Needed: the running track for one side of a pool cleaner that drives on tiles, liner and concrete, and up walls. It also drives the rear wheel. 60,000 a year.

The axles are 350 mm apart lengthwise, the rear one 32 mm lower. The front wheel is 138 mm across its rim with 60 grooves, the rear one 74 mm with 33. Grooves are 3.3 mm deep, 4.7 mm wide at the mouth and 3 mm at the root. Across the machine, from the wheels' inner face: wheels 0 to 30 mm, side frame at -1, a fixed cover from 34.3 outward. The cover's edge lies 67.5 and 35.5 mm from the axles.

Brushes beside the rear wheel reach 44.3 mm from its axis and must touch the ground first. The front wheel pulls with up to 100 N. There is no tensioner, and a dealer changes the track by hand. Chlorinated water and sun.

With no tensioner, the track must supply its own tension. It is moulded as one endless loop in TPU, with its inside 1.3 mm under the wheels' radius. That is 0.8 % of a 1,048 mm loop; at about 25 MPa stiffness and 160 mm2 of band it pulls each run with some 30 N. A joined belt would have a weak place.

The band is 42 mm wide and 3.8 mm thick as moulded. Inside are 142 teeth, 3 mm high, at the wheels' pitch of 7.4 mm. Outside are 47 lugs, 3 mm high. Round the rear axle their tips are moulded at 42.5 mm; stretched on, they lie at 43.8 mm, so the brushes still reach 0.5 mm past them.

Sideways, every second tooth has a guide 8 mm high and 3.5 mm wide. It runs in the gap between wheels and cover, with 0.5 mm to the wheels and 0.3 mm to the cover, so the track can't walk off either way.

CAD program (build123d, mm):

```python
"""Track. x runs from the front axle to the rear one; z runs outward from the track's inner edge, which lies 0.5 mm inboard of the wheels' inner face."""

import math
from build123d import *

TRACK_WIDTH = 42
FRONT_R, REAR_R, WHEELBASE = 75, 43, 350  # nominal radii over the lugs
LUG, BAND, COG = 3, 3, 3  # nominal heights of lug, band and inner tooth; STRETCH and TREAD_UNDER make the band 3.8 as moulded
LUGS, COGS, COG_WIDTH = 47, 142, 34.5
STRETCH = 1.3  # the track's inside is moulded this much under the wheels: 0.8 %, which pulls each run with 30 N
TREAD_UNDER = 0.5  # its outside is moulded this much under size, so that the brushes still reach past the lugs once it is stretched on
GUIDE_TOOTH = (8, 3.5)  # height and width; every second tooth has one, which runs between the wheels and the cover
SPAN = math.hypot(WHEELBASE, FRONT_R - REAR_R)
SLOPE = -math.degrees(math.atan2(FRONT_R - REAR_R, WHEELBASE))


def tan(degrees):
    return math.tan(math.radians(degrees))


def polar(r, degrees):
    return Vector(r * math.cos(math.radians(degrees)), r * math.sin(math.radians(degrees)))


def level(z):
    return Plane.XY.offset(z)


def teardrop(inset, z=0.0):
    """The line that runs inset inside the tips of the lugs; the front wheel is at the origin and the rear one on +x."""
    a, b, turn, rear = FRONT_R - inset, REAR_R - inset, 90 + SLOPE, Vector(SPAN, 0)
    front_arc = Edge.make_three_point_arc(polar(a, turn), polar(a, 180), polar(a, -turn))
    rear_arc = Edge.make_three_point_arc(rear + polar(b, -turn), rear + polar(b, 0), rear + polar(b, turn))
    return level(z) * Wire([front_arc, Edge.make_line(front_arc @ 1, rear_arc @ 0), rear_arc, Edge.make_line(rear_arc @ 1, front_arc @ 0)])


def drop(inset, start, end, draft=0.0):
    return Solid.make_loft([teardrop(inset, start), teardrop(inset + abs(end - start) * tan(draft), end)], True)


def along_track(count):
    """Even places on the middle of the band, from its foremost point; +x of each looks outward."""
    a, b, turn = FRONT_R - LUG - BAND / 2, REAR_R - LUG - BAND / 2, 90 + SLOPE
    front, rear, places = a * math.radians(180 - turn), b * math.radians(turn), []
    half = front + WHEELBASE + rear
    for k in range(count):
        run = 2 * half * min(k, count - k) / count
        if run < front:
            angle = 180 - math.degrees(run / a)
            spot = polar(a, angle)
        elif run < front + WHEELBASE:
            angle, spot = turn, polar(a, turn) + polar(run - front, SLOPE)
        else:
            angle = math.degrees((half - run) / b)
            spot = Vector(SPAN, 0) + polar(b, angle)
        hand = 1 if 2 * k <= count else -1
        places.append(Location((spot.X, hand * spot.Y, 0), hand * angle))
    return places


inside, tip, (high, wide) = BAND / 2 + STRETCH, BAND / 2 + LUG - TREAD_UNDER, GUIDE_TOOTH
with BuildPart() as track:
    add(drop(LUG + TREAD_UNDER, 0, TRACK_WIDTH))
    add(drop(LUG + BAND + STRETCH, 0, TRACK_WIDTH), mode=Mode.SUBTRACT)
    with BuildSketch():
        with Locations(*along_track(LUGS)):
            Polygon((-TREAD_UNDER, -4), (tip, -1.6), (tip, 1.6), (-TREAD_UNDER, 4), align=None)
    extrude(amount=TRACK_WIDTH)
    with BuildSketch():
        with Locations(*along_track(COGS)):
            Polygon((-STRETCH, 1.9), (-inside - COG, 0.9), (-inside - COG, -0.9), (-STRETCH, -1.9), align=None)
    extrude(amount=COG_WIDTH)
    with BuildSketch(level(COG_WIDTH)):
        with Locations(*along_track(COGS)[::2]):
            Polygon((-STRETCH, 3), (-inside - high, 1.2), (-inside - high, -1.2), (-STRETCH, -3), align=None)
    extrude(amount=-wide)

result = track.part
```
